- The job: a crossbar that carries a label head on two forward arms, and is itself held at its middle.
- Datum: the bar's centre; x sideways, z up.
- Behind: a flat mount 110 mm wide, with M8 screws at x = ±28, z = ±13.5 mm.
- In front: two arms, 19.05 mm wide and 50.8 mm high, with their centres at x = ±234.5 mm. Each has M8 threads in its end at z = ±14 mm.
- On the rear face, at z = 0: a terminal holder on M4 screws at x = -161 and -129 mm, and a stop button on M4 screws at x = 153 and 207 mm.
- Load: 500 N, 350 mm in front of the bar, shared by the arms.
- The head may tilt by 1 degree at most.
- Dry indoor air; 60 a year.

The arms reach forward, so they mainly twist the bar. Each passes on half of 175 N m, or 87 N m, to the middle screws.

I take flat bar of 50.8 x 19.05 mm, as high as the arms. The twist causes about 18 MPa. Even four times that at the edge of an M4 hole is well under the alloy's yield of about 240 MPa. Over the 206 mm from the middle screws to each arm, the bar turns about 0.4 degrees, inside the limit of 1 degree.

At 488 mm long, the bar ends flush with the arms' outer faces. Eight 9 mm holes serve mount and arms. Terminal holder and stop button screw into four M4 threads on the centre line. A saw cut and a drilling jig make the whole part, which is then anodised.

CAD program (CadQuery, mm):

```python
"""Yoke bar; origin in the middle of its rear face, y forward."""

import cadquery as cq

BAR = 19.05
COLUMN_X = 385
STATION_SCREWS = [(-27, 0), (27, 0)]
HEAD_STOP_X = 565
YOKE_H = 50.8
YOKE_HALF = 244
YOKE_ARM_X = YOKE_HALF - BAR / 2
YOKE_BOLTS = [(x, z) for x in (-28, 28) for z in (-13.5, 13.5)]
ARM_BOLT_Z = (-14, 14)
PENDANT_X = 240
PENDANT_SCREW = 16
CLEAR = {3: 3.4, 4: 4.5, 5: 5.5, 6: 6.6, 8: 9, 10: 11}

arm_bolts = [(x, z) for x in (-YOKE_ARM_X, YOKE_ARM_X) for z in ARM_BOLT_Z]
pendant_screws = [(PENDANT_X - COLUMN_X + x, 0) for x in (-PENDANT_SCREW, PENDANT_SCREW)]
head_stop_screws = [(HEAD_STOP_X - COLUMN_X + x, z) for x, z in STATION_SCREWS]

result = (
    cq.Workplane("XZ")
    .rect(2 * YOKE_HALF, YOKE_H)
    .extrude(-BAR)
    .pushPoints(YOKE_BOLTS + arm_bolts)
    .hole(CLEAR[8])
    .pushPoints(pendant_screws + head_stop_screws)
    .hole(4)
)
```
